Two people pull a loaded quay cart, 850 kg in all, by a crossbar at the end of its drawbar. Design that crossbar. Datum is the point where the drawbar's axis meets it, square on. The drawbar is a 35 mm steel tube with a 4 mm wall. Two 25 mm steel tubes run alongside and meet the crossbar 140 mm to either side; all three are notched for a round of 35 mm. A 3 mm steel disc, 35 mm across, is welded over each end of the crossbar. Each person needs room for one gloved hand, about 100 mm, between the tubes. Allow 1 kN when a wheel meets a kerb. The crossbar lies on wet concrete when not in use. One cart a year.

The notches fix 35 mm, which also suits a gloved hand. Between the drawbar's side and the nearer side of each outer tube there are 127.5 − 17.5 = 110 mm, enough for one hand.

I use the drawbar's own stock, 35 × 4 mm in S355, so there is no second size to buy and it welds to the other three tubes. Strength does not decide: 1 kN in the middle of a 140 mm span gives 35 N m and 13 MPa.

It is sawn square at 360 mm, which leaves 27.5 mm beyond each outer tube for the weld. The ends need no notch, as the others come to it. Two 8 mm holes go through the lower wall only, 90 mm from each end. They vent the tube during welding, and let water out without letting rain in from above. It is painted against rust.

The part in CadQuery (millimetres):

```python
"""Drawbar grip. The origin is on the tube's axis at one end, x runs along the tube and z points up; the brief's datum is at x = 180."""

import cadquery as cq

DRAIN, DRAIN_AT = 8, 90  # vent holes: diameter, and distance from each end of the tube; here through the lower wall only
DRAWBAR_WALL = 4
GRIP_D, GRIP_L = 35, 360

piece = cq.Workplane("YZ").circle(GRIP_D / 2).circle(GRIP_D / 2 - DRAWBAR_WALL).extrude(GRIP_L)

drains = (
    cq.Workplane("XY", origin=(0, 0, -(GRIP_D / 2 + 1)))
    .pushPoints([(DRAIN_AT, 0), (GRIP_L - DRAIN_AT, 0)])
    .circle(DRAIN / 2)
    .extrude(GRIP_D / 2)
)

result = piece.cut(drains)
```
